Beside the battery of a small transport robot, an upright wall ties the floor plate, two cross walls and a seat plate into a box. Measured from the floor at the robot's middle, the floor plate's top is at 25 mm, the seat plate's underside at 237 mm, and the cross walls' inner faces are 120 mm ahead and behind. The floor plate has slots of 20.3 x 3.3 mm at 60 mm ahead and behind; each cross wall has an upright slot of the same size at 140 mm height. All these plates are 3 mm steel. A suspension spring pushes the seat plate up with as much as 132 N, about 62 mm outboard of the wall. The robot is used indoors, and 200 walls are needed a year.

The wall has to hold four plates square to each other and carry a spring's thrust down to the floor plate. Its neighbours are steel, so I make it of 3 mm mild steel, which welds to them and fits their 3.3 mm slots with 0.3 mm of play. It is a flat laser-cut blank, 246 x 215 mm over its tabs, without a fold.

Two tabs below and one at each end, all 20 mm wide, stand out by 3 mm, the thickness of the plates they enter. They set the wall's place, so the box needs little clamping before welding.

The load is light for a plate this size. I cut a 160 x 130 mm window with 25 mm corners from the middle, but leave a 20 mm strip across it, from end tab to end tab. The two openings, 64 and 46 mm high, save about 0.4 kg. About 40 mm is left on every side, so a closed frame still resists racking.

The part in OpenSCAD (millimetres):

```openscad
// Side wall. Heights are from the floor and y is from the robot's middle, but x = 0 is the wall's own mid-plane, 95.5 to the side of that middle.

$fn = 96;

CLEARANCE = 20;
SKIN = 2;
PLATE = 3;
TAB = 20;
FLOOR_Z = CLEARANCE + SKIN;
FLOOR_TOP = FLOOR_Z + PLATE;
BAY_L = 240;
WALL_TAB_Z = 140;
WALL_TABS_Y = [-60, 60];
SEAT_Z = 237;

module rounded_rectangle(length, height, r) {
    offset(r = r)
        square([length - 2 * r, height - 2 * r], center = true);
}

module profile() {
    translate([0, (FLOOR_TOP + SEAT_Z) / 2])
        difference() {
            square([BAY_L, SEAT_Z - FLOOR_TOP], center = true);
            rounded_rectangle(BAY_L - 80, 130, 25);
        }
    for (y = WALL_TABS_Y)
        translate([y, FLOOR_TOP])
            square([TAB, 2 * PLATE], center = true);
    translate([0, WALL_TAB_Z])
        square([BAY_L + 2 * PLATE, TAB], center = true);
}

rotate([90, 0, 90])
    linear_extrude(height = PLATE, center = true)
        profile();
```
